Two camera lenses in a robot's head, 14 mm across and 24 mm apart, look out through a window that needs a tinted, optically clear pane. From the head's centre (window toward −x, y across, z up), the surround's inner face is a rounded surface of 82.5 mm radius in the vertical plane and 66.5 mm half-width; its opening reaches back to x −20, its top edge is at z 24, and its lower edge rises from z −14 in front to z 4 at the ends. The lenses end at x −70, z 9, another shell joins at z 30, and the pane is fitted from inside, must leave the outside free of fasteners and take knocks; 20 are needed a year.

A printed clear part would blur the picture, so I start from tinted optical polycarbonate sheet, which also takes knocks. It is laid hot over a polished tool as a loose strip, and trimmed square. Its own weight would not bring it to the double curve, so a padded frame presses its edges down until it has set, and touches nothing that the lenses look through. Clamped and drawn 67 mm deep, it would stretch from 131 mm to 204 and thin to about 1 mm; draped, it need stretch by only 7%, as its upper edge is that much shorter than its middle.

The sheet is 1.5 mm thick. Its outer face follows the surround's inner face with 0.05 mm left for the adhesive, and no screw shows. The formed pane and the printed surround each scatter by some tenths of a millimetre, so the joint is that thin only in places: it takes an elastic, gap-filling adhesive that is safe on polycarbonate, and the pane is held in place until this has cured. The inside stays at least 6 mm in front of the lenses.

The pane laps the opening by 5 mm at the top and at both ends. Its lower edge is cut level at z −17 although the opening's edge rises. That gives about 3 mm of lap in front and much more at the ends, and the trimming needs only straight cuts. The upper edge at z 29 stays just below the next shell's joint.

The model, in build123d:

```python
"""Visor. Formed from tinted optical sheet, and bonded behind the surround's window, which it laps. Heights are from the floor; the head's centre is at z = SKULL_Z."""

from build123d import *

WALL = 2.5
SKULL_Z, SKULL_R, SKULL_W = 1614, 85, 69
VISOR_TOP = 1638
VISOR_END = -20
VISOR_SILL = (1598, 1618)
VISOR_T, VISOR_LAP, VISOR_BOND = 1.5, 5, 0.05


def zone(x=(-600, 600), y=(-600, 600), z=(-600, 1800)):
    return Solid.make_box(x[1] - x[0], y[1] - y[0], z[1] - z[0], Plane((x[0], y[0], z[0])))


def skull(inset):
    with BuildPart() as body:
        with BuildSketch(Plane((0, 0, SKULL_Z), (0, 0, -1), (1, 0, 0))):
            Ellipse(SKULL_R - inset, SKULL_W - inset)
            Rectangle(SKULL_R, 2 * SKULL_R, align=(Align.MIN, Align.CENTER), mode=Mode.INTERSECT)
        revolve(axis=Axis((0, 0, SKULL_Z), (0, 1, 0)))
    return body.part


with BuildPart() as visor:
    add(skull(WALL + VISOR_BOND) - skull(WALL + VISOR_BOND + VISOR_T))
    add(zone(x=(-100, VISOR_END + VISOR_LAP), z=(VISOR_SILL[0] - 1, VISOR_TOP + VISOR_LAP)), mode=Mode.INTERSECT)

result = visor.part
```
